- Job: keep a heated platen clear of a 96-well plate while it slides in, then lower it so that springs press it onto the seal. One part works at each side.
- Datum: y = 0 at the plate's centre; heights from the top of the 6 mm deck on which the part stands.
- Each side of the platen has a 4 mm steel pin, lying 56 to 72 mm from the plate's centreline. It travels from y = 112 to y = 0.
- Pin's underside: 12.35 mm high while sliding, 9.35 mm once the platen rests on the plate.
- The springs push down with 96 N in the raised position, shared by two parts.
- The sliding cover leaves a slot 65 to 73 mm from the centreline, with its roof at 14 mm.
- Below the deck, other parts cover everything from y = -49 to 49.
- The platen runs at 105 °C. Alcohol wiping; no grease near open samples.
- 600 a year.

The pin slides dry, under load, and comes from a platen at 105 °C. PEEK stays stiff at that heat and needs no grease; acetal would creep. At 600 a year it is milled from bar.

A long flat at 12.35 mm carries the pin. Over the last 11 mm it falls by 4 mm, so pushing the platen back up takes 96 × 4 / 11 = 35 N plus friction. The lower flat, at 8.35 mm, lies 1 mm below the resting pin, so the plate takes the whole spring force and not the cam.

The cam is 6 mm wide, which leaves 1 mm at each side of the slot. It lies on the deck over its whole 132 mm, so the 48 N on it only squeezes it.

Two M3 screws come up through the deck at y = 58 and 72, behind the covered zone, with 6 mm of thread in the PEEK. Its section is symmetrical, so one shape serves both sides.

Shims set the cam straight, as the screws alone don't. The deck's 3.4 mm holes give each screw 0.2 mm of play either way, and with 14 mm between them the cam can stand 0.4 × 54 / 14 = 1.5 mm aside at y = 11. The slot leaves only 1 mm there, so the cover could jam. So the screws stay loose until the cover is on and stands halfway along the cam. Then 0.8 mm shims go in at both sides of the cam under each end of the cover, at y = 11 and 101, and the screws are tightened. Shims of the full 1 mm would stick, as the cover's paint narrows the slot. The 0.2 mm to spare at each side lets the cam's front end stand at most 0.2 + 0.4 × 23 / 90 = 0.3 mm aside, so the cover runs free.

CAD program (FreeCAD, mm):

```python
"""Cover cam. Holds the platen up until it is over the plate, then lets its springs press it down.

x = 0 is the cam's own middle, which stands 69 mm from the plate's centreline.
"""

import FreeCAD as App
import Part
from FreeCAD import Vector

DECK_T = 6
PLATE_H = 14.35
HOOD_TRAVEL = 112
PLATEN_LIFT, PLATEN_T = 3, 6
SCREW_D, SCREW_L, PITCH = 3, 12, 0.5

top = PLATE_H - DECK_T + PLATEN_LIFT + PLATEN_T / 2 - 2
low = top - PLATEN_LIFT - 1  # clear of the pin, so that the plate takes the springs' force
corners = [(-12, 0), (HOOD_TRAVEL + 8, 0), (HOOD_TRAVEL + 8, top), (11, top), (0, low), (-12, low)]
outline = Part.makePolygon([Vector(-3, y, z) for y, z in corners + corners[:1]])
part = Part.Face(outline).extrude(Vector(6, 0, 0))

# tapped from below, for screws through the deck; tightened with the cam shimmed straight in the cover's slot
for y in (58, 72):
    part = part.cut(Part.makeCylinder(SCREW_D / 2, SCREW_L + 4 * PITCH, Vector(0, y, -DECK_T)))

result = part
Part.show(result)
```
